Could you do the former for a tiny exciting coil in an angle sensor? The coil has 180 turns of 0.08 mm enamelled wire. It is wound on a spindle first and then pushed over a stator tooth from the bore.

The tooth is a stack of steel sheets, 8 mm wide and 2.5 mm thick. Measured from the sensor's axis, its tip is at 13 mm, and a rotor turns just inside that. A second coil's former starts at 17.3 mm on the same tooth. Equal stacks with equal coils lie above and below, 7.25 mm apart from middle to middle. The former is bonded on and varnished, and sees about 90 °C and no load. There are 16 in each sensor, so 32,000 a year.

At 32,000 a year and this size, it is a moulding. PBT-GF30 stays stiff at 90 °C and insulates the wire from the sheet edges.

The opening is 8.1 x 2.8 mm. 0.5 mm electrical sheet may be 8% thicker, and five such sheets make 2.7 mm, which is 0.1 mm too much for an opening 2.6 mm high. At 2.8 mm the former slides over even that tooth with 0.05 mm a side for the adhesive. Above and below a tooth of nominal size the adhesive fills 0.15 mm. The former is 3.9 mm long and fits between tooth tip and second coil with 0.4 mm in hand.

Wall and cheeks are 0.8 mm thick. Between the cheeks lies a groove 2.3 mm wide and 1.2 mm deep. With enamel the wire is about 0.1 mm thick, so 23 turns lie side by side and eight layers hold the 180, with room for uneven winding. Over its cheeks the former is 6.8 mm high, which leaves 0.45 mm to the next stack's former. A groove 1.3 mm deep would leave only 0.25 mm, and two formers that each sit 0.15 mm off the middle of their teeth could touch. The corners under the winding are rounded, so that the fine wire isn't drawn over a sharp edge.

CAD program (build123d, mm):

```python
"""Exciter bobbin. x = 0 is its end toward the bore, 13.4 mm from the sensor's axis; x points outward along the tooth, and z is parallel to the sensor's axis."""

from build123d import *

BOND_PLAY = 0.1
SHEET = 0.5
SHEET_OVER = 0.08  # electrical sheet may be thicker by this share
RESOLVER_SHEETS = 5
RESOLVER_L = RESOLVER_SHEETS * SHEET
RESOLVER_TOOTH = 8
BOBBIN_L = 3.9
BOBBIN_WALL = 0.8
BOBBIN_CHEEK = 1.2


def tooth_ring(length, start, stop, inner, outer):
    """A ring between two distances from a tooth's sides, from start to stop along x. The tooth is centred on the x axis, and length is its stack's thickness along z."""
    with BuildPart() as part:
        with BuildSketch(Plane.YZ.offset(start)):
            for distance, mode in ((outer, Mode.ADD), (inner, Mode.SUBTRACT)):
                across = RESOLVER_TOOTH + BOND_PLAY + 2 * distance, length + BOND_PLAY + 2 * distance
                if distance:
                    RectangleRounded(*across, distance, mode=mode)
                else:
                    Rectangle(*across, mode=mode)
        extrude(amount=stop - start)
    return part.part


length = RESOLVER_L * (1 + SHEET_OVER)  # the thickest stack

with BuildPart() as part:
    add(tooth_ring(length, 0, BOBBIN_L, 0, BOBBIN_WALL + BOBBIN_CHEEK))
    add(tooth_ring(length, BOBBIN_WALL, BOBBIN_L - BOBBIN_WALL, BOBBIN_WALL, 2 * BOBBIN_CHEEK), mode=Mode.SUBTRACT)

result = part.part
```
